This part turns a motor's rotation into the 3 mm orbit of a shaker tray. Measure from the shaft's axis and downward from the shaft's end.

1. Shaft: 8 mm, with a flat 3 mm from the axis on the +y side, 21 mm long from the end. The end is chamfered 0.6 mm.
2. Ball bearing 15 x 32 x 9: centred 1.5 mm off the axis toward +y, lower face 10.5 mm down. Its inner ring is 20.4 mm outside. A circlip for a 14.3 x 1.1 mm groove holds it from above.
3. The bearing's housing begins 12 mm down and has a 28 mm opening.
4. Balance plates bolt on from below, against a face 24 mm down, with M3 screws at (±10, 1.5).
5. An orbiting plate passes 3.5 mm above the shaft's end.
6. Load: 23 N rotating and 10 N down, at 1,200 rpm, for whole shifts.
7. Height on the shaft must repeat without a gauge.

We need 2,000 a year.

The whole outside is round about the bearing's axis, so I turn hub, shoulder and journal in free-cutting steel and make the bore 1.5 mm off centre.

The journal is 15.005 mm for a light press. An 18 mm shoulder, 2.5 mm high, touches only the inner ring and passes through the housing's 28 mm opening. The bore leaves 7.5 - 1.5 - 4 = 2.0 mm of wall on the thin side, and 1.65 mm under the circlip groove. That is ample for 23 N.

The bore is blind and 24 mm deep, so its floor lands on the shaft's end and sets the height. The 8 mm bore goes 23.7 mm deep, and only the last 0.3 mm is 7.8 mm across, which leaves the shaft's chamfer 0.2 mm of room at the step. With a last 0.5 mm of that width it would have none to spare: a slightly smaller chamfer would catch on the step and hold the part up. To reach so near the floor, the reamer is ground to a lead of 0.2 mm. The hub is 28 mm across and 11 mm high. An M5 set screw bears on the flat from the +y side, where the offset makes the hub 11.5 mm thick and gives a long thread. Two M3 holes in the lower face take the balance plates.

The model, in CadQuery:

```python
"""Eccentric. The bore is on the z axis; hub and journal stand THROW off it.

The hub's lower face is z = 0, 24 mm below the shaft's end, and z points up.
MOTOR_Z, HUB_Z and BEARING_Z are heights above the table; SHAFT_END is measured from MOTOR_Z.
"""

import cadquery as cq

MOTOR_Z = 60
SHAFT_D = 8
SHAFT_END = 66
THROW = 1.5
HUB_D, HUB_Z, HUB_H, SHOULDER_D, SET_SCREW_Z = 28, 102, 11, 18, 6
HUB_DEPTH = MOTOR_Z + SHAFT_END - HUB_Z  # the bore's floor sits on the end of the shaft
HUB_SCREWS = [(-10, THROW), (10, THROW)]
JOURNAL_D = 15
BEARING_H = 9
BEARING_Z = 115.5
JOURNAL_FIT = JOURNAL_D + 0.005
JOURNAL_H = 13
SHAFT_GROOVE = (14.3, 1.1)

seat = BEARING_Z - HUB_Z
base = cq.Workplane("XY")
thrown = cq.Workplane("XY", origin=(0, THROW, 0))

groove = (
    cq.Workplane("XY", origin=(0, THROW, seat + BEARING_H))
    .circle(JOURNAL_D)
    .circle(SHAFT_GROOVE[0] / 2)
    .extrude(SHAFT_GROOVE[1])
)
set_screw = cq.Workplane("XZ", origin=(0, 0, SET_SCREW_Z)).circle(5 / 2).extrude(-HUB_D)  # M5

eccentric = (
    thrown.circle(HUB_D / 2).extrude(HUB_H)
    .union(thrown.circle(SHOULDER_D / 2).extrude(seat))
    .union(thrown.circle(JOURNAL_FIT / 2).extrude(seat + JOURNAL_H))
    .faces(">Z").edges().chamfer(0.5)
    .cut(groove)
    .cut(base.circle(SHAFT_D / 2 - 0.1).extrude(HUB_DEPTH))
    .cut(base.circle(SHAFT_D / 2).extrude(HUB_DEPTH - 0.3))  # reamed; the step clears the shaft's chamfer by 0.2
    .cut(base.pushPoints(HUB_SCREWS).circle(3 / 2).extrude(7))  # M3
    .cut(base.pushPoints(HUB_SCREWS).circle(2.5 / 2).extrude(9))
    .cut(set_screw)
)

result = eccentric
```
